For belt adjustment, a fitter reaches through an opening in the side panel of a crate rack. In work the opening must be shut, because a lift moves behind it.

Measured from the opening's centre:
- opening 86 mm long and 50 mm high, in a flat 1 mm panel;
- two M6 nuts fixed in the panel, 56 mm to either side on the centre line, flush outside;
- an upright tube stands out from the panel 69 mm to the rear;
- the cover goes on from outside and comes off with one key;
- no load but a knock from a vine shoot; rain and juice run down it.

Each rack has two openings, so 40 covers are needed a year.

This is a flat lid with two screws, and it should cost next to nothing. I cut it by laser from the same 1 mm S235 sheet as such a panel, and powder coat it.

The screw places set the length: 10 mm beyond each hole's centre gives 132 mm, which ends 66 mm from the centre and so clears the tube by 3 mm. The height is 70 mm, a lap of 10 mm above and below the opening. That keeps fingers and shoots away from the lift.

The two holes are 6.6 mm, the normal clearance for M6. The corners are rounded by 6 mm, so that they don't catch a sleeve or a shoot. A fold would stiffen the lid, but held at both ends over so short a span it needs none.

CAD program (FreeCAD, mm):

```python
"""Hatch cover."""

import FreeCAD as App
import Part
from FreeCAD import Vector

CLEAR = {3: 3.4, 4: 4.5, 5: 5.5, 6: 6.6, 8: 9, 10: 11, 12: 13, 16: 17}  # clearance holes, ISO 273
PANEL_T = 1
HATCH = (86, 50)
HATCH_LAP = 10
HATCH_SCREWS = (-56, 56)


def holes(shape, d, *points):
    return shape.cut([Part.makeCylinder(d / 2, PANEL_T + 2, Vector(x, y, -1)) for x, y in points])


def make_hatch_cover():
    length = 2 * (HATCH_SCREWS[1] + HATCH_LAP)
    width = HATCH[1] + 2 * HATCH_LAP
    cover = Part.makeBox(length, width, PANEL_T, Vector(-length / 2, -width / 2, 0))
    corners = [e for e in cover.Edges if e.BoundBox.ZLength > PANEL_T / 2]
    cover = cover.makeFillet(6, corners)
    return holes(cover, CLEAR[6], *[(y, 0) for y in HATCH_SCREWS])


result = make_hatch_cover()
Part.show(result)
```
